This shaft carries the rotor of a 7.5 kW pump motor at 2,920 rpm, with only 0.5 mm of air gap round the rotor. Heights count up from the shoulder of its output end, which is 38 mm in diameter, 80 mm long and gripped by a clamp coupling: a 40 mm bore thrust bearing sits from 15 to 45.2 mm, a 140 mm long rotor core of 44 mm bore from 113 mm, a 30 mm bore bearing from 335 to 351 mm, and a fan hub of 25 mm bore, with a flat 11 mm from the axis, from 366 to 394 mm; lip seals run on 40 mm at 2 to 9 mm and on 30 mm at 356 to 364 mm. It transmits 24.5 N m, 70 N m at starting, and takes 1,550 N down or 665 N up; 6,000 a year.

Strength is not the problem. In the smallest section that carries the torque, a 37.5 mm groove, 70 N m gives 16 × 70,000/(π × 37.5³) = 7 MPa. Stiffness and true running matter, because the air gap is small. C45 bar is turned from both ends, and the seats are ground between centres. Each end has a 60° centre for this, with a 4 mm pilot and an 8.5 mm mouth; plain ends would give the grinder nothing to hold the shaft true by.

A 48 mm collar stands between lower bearing and core. Its lower shoulder passes the downward thrust to the bearing, and a circlip below the bearing takes the lift. The upper shoulder locates the core.

The core seat is 44.06 mm, so the core is shrunk on and needs no key. Beyond it the shaft tapers to 38 mm, which lets the hot core slide on freely. Undercuts 0.3 mm deep let the wheel grind right up to the shoulders of both bearings and the core.

The tracks of the lip seals have to be hard. The 40 mm track runs at π × 0.040 × 2,920/60 = 6.1 m/s and the 30 mm track at 4.6 m/s; above 4 m/s a lip seal wants about 55 HRC, and untreated C45 is far below that, so the lips would wear grooves. Both tracks are therefore induction hardened to 55 HRC, about 1 mm deep, from 2 to 9 mm and from 356 to 364 mm, before they are ground: the wheel then takes off any warp and still leaves a hard skin.

The output end is plain, since the coupling clamps it. One flat drives the fan, and a circlip holds it.

The part in build123d (millimetres):

```python
"""Motor shaft. The origin is the shoulder of the shaft end, level with the flange's seat."""

from build123d import *

HEAD_Z = 443
LEG_H = 154
STOOL_T = 13
STOOL_TOP = LEG_H + STOOL_T
ADAPTER_Z = HEAD_Z + STOOL_TOP
ADAPTER_T = 17
MOTOR_Z = ADAPTER_Z + ADAPTER_T
BELL_H = 97
LOW_BEARING, LOW_BEARING_Z = (40, 80, 30.2), 15  # 3208-2RS: one row takes the impellers' thrust, the other the lift of the casing's pressure
FRAME_Z = MOTOR_Z + BELL_H
FRAME_H = 251
CORE_Z, CORE_L = 740, 140
ROTOR_BORE, SHAFT_COLLAR_D = 44, 48
BEARING_FIT = 0.01  # the middle of k6, on the diameter
CORE_FIT = 0.06
SHAFT_END_D, SHAFT_END_L = 38, 80  # IEC 132 shaft end, plain: the clamp coupling takes no key
UNDERCUT_W, UNDERCUT_DEPTH = 2.5, 0.3  # DIN 509 E, at the ground shoulders
CENTRE_PILOT_D, CENTRE_MOUTH_D, CENTRE_DEPTH, CENTRE_ANGLE = 4, 8.5, 8, 60  # in both ends, for grinding between centres
SHIELD_Z = FRAME_Z + FRAME_H
TOP_BEARING, TOP_BEARING_Z = (30, 62, 16), -13  # 6206
FAN_Z = 18
FAN_BORE = 25
FAN_FLAT = 11
FAN_HUB_H = 28
CIRCLIP = {25: (23.9, 1.2, 3, 4.4, 2, 4.2), 40: (37.5, 1.75, 4.4, 6, 2.5, 5.6)}  # DIN 471: groove, thick, back, lug, hole, gap
UP = (Align.CENTER, Align.CENTER, Align.MIN)
OUTWARD = (Align.MIN, Align.CENTER, Align.MIN)
CUT = Mode.SUBTRACT


def outline(*corners, plane=Plane.XZ):
    """A closed outline through corners (u, v), or (u, v, radius) where it is rounded."""
    with BuildSketch(plane) as sketch:
        Polygon(*[corner[:2] for corner in corners], align=None)
        for u, v, *radius in corners:
            if radius:
                fillet(sketch.vertices().sort_by_distance((u, v, 0))[0], radius[0])
    return sketch.sketch


def tube(outer, bore, length, edge=0.0):
    with BuildPart() as ring:
        Cylinder(outer / 2, length, align=UP)
        Cylinder(bore / 2, length, align=UP, mode=CUT)
        if edge:
            chamfer(ring.edges().filter_by(GeomType.CIRCLE), edge)
    return ring.part


FLAT_SIDE = Rot(0, 0, -90)  # of the motor's shaft, under the fan
LOW_SHOULDER, CORE_SHOULDER = LOW_BEARING_Z + LOW_BEARING[2], CORE_Z - MOTOR_Z
TOP_SHOULDER, FAN_SHOULDER = SHIELD_Z + TOP_BEARING_Z - MOTOR_Z, SHIELD_Z + FAN_Z - MOTOR_Z
MOTOR_SHAFT_TOP = FAN_SHOULDER + FAN_HUB_H + 5
LOW_JOURNAL_R, CORE_SEAT_R, TOP_JOURNAL_R = (LOW_BEARING[0] + BEARING_FIT) / 2, (ROTOR_BORE + CORE_FIT) / 2, (TOP_BEARING[0] + BEARING_FIT) / 2
# the lip seals' tracks, from 2 to 9 and from 356 to 364, are induction hardened to 55 HRC before they are ground
DRIVE_END = [(SHAFT_END_D / 2 - 1, -SHAFT_END_L), (SHAFT_END_D / 2, 1 - SHAFT_END_L), (SHAFT_END_D / 2, 0), (LOW_JOURNAL_R - 0.4, 0), (LOW_JOURNAL_R, 1.5),
             (LOW_JOURNAL_R, LOW_SHOULDER), (SHAFT_COLLAR_D / 2, LOW_SHOULDER), (SHAFT_COLLAR_D / 2, CORE_SHOULDER)]
FAN_END = [(FAN_BORE / 2 - 1, MOTOR_SHAFT_TOP), (FAN_BORE / 2, MOTOR_SHAFT_TOP - 1), (FAN_BORE / 2, FAN_SHOULDER), (TOP_JOURNAL_R - 0.5, FAN_SHOULDER),
           (TOP_JOURNAL_R, FAN_SHOULDER - 1.5), (TOP_JOURNAL_R, TOP_SHOULDER), (SHAFT_END_D / 2, TOP_SHOULDER), (SHAFT_END_D / 2, CORE_SHOULDER + CORE_L + 9),
           (CORE_SEAT_R, CORE_SHOULDER + CORE_L + 1), (CORE_SEAT_R, CORE_SHOULDER)]
LOW_CLIP_W, FAN_CLIP_W = CIRCLIP[LOW_BEARING[0]][1] + 0.1, CIRCLIP[FAN_BORE][1] + 0.1
DRIVE_END_GROOVES = [(CIRCLIP[LOW_BEARING[0]][0] / 2, LOW_BEARING_Z - LOW_CLIP_W, LOW_CLIP_W), (LOW_JOURNAL_R - UNDERCUT_DEPTH, LOW_SHOULDER - UNDERCUT_W, UNDERCUT_W)]
FAN_END_GROOVES = [(CIRCLIP[FAN_BORE][0] / 2, FAN_SHOULDER + FAN_HUB_H, FAN_CLIP_W), (TOP_JOURNAL_R - UNDERCUT_DEPTH, TOP_SHOULDER, UNDERCUT_W),
                   (CORE_SEAT_R - UNDERCUT_DEPTH, CORE_SHOULDER, UNDERCUT_W)]

with BuildPart() as shaft:
    revolve(outline((0, -SHAFT_END_L), *DRIVE_END, *FAN_END[::-1], (0, MOTOR_SHAFT_TOP)), Axis.Z)
    for floor, z, width in (*DRIVE_END_GROOVES, *FAN_END_GROOVES):
        with Locations((0, 0, z)):
            add(tube(SHAFT_COLLAR_D, 2 * floor, width), mode=CUT)
    with Locations(FLAT_SIDE * Pos(FAN_FLAT, 0, FAN_SHOULDER)):
        Box(FAN_BORE, FAN_BORE, 2 * FAN_HUB_H, align=OUTWARD, mode=CUT)
    with Locations(Pos(0, 0, MOTOR_SHAFT_TOP), Pos(0, 0, -SHAFT_END_L) * Rot(180, 0, 0)):
        CounterSinkHole(CENTRE_PILOT_D / 2, CENTRE_MOUTH_D / 2, CENTRE_DEPTH, CENTRE_ANGLE)

result = shaft.part
```
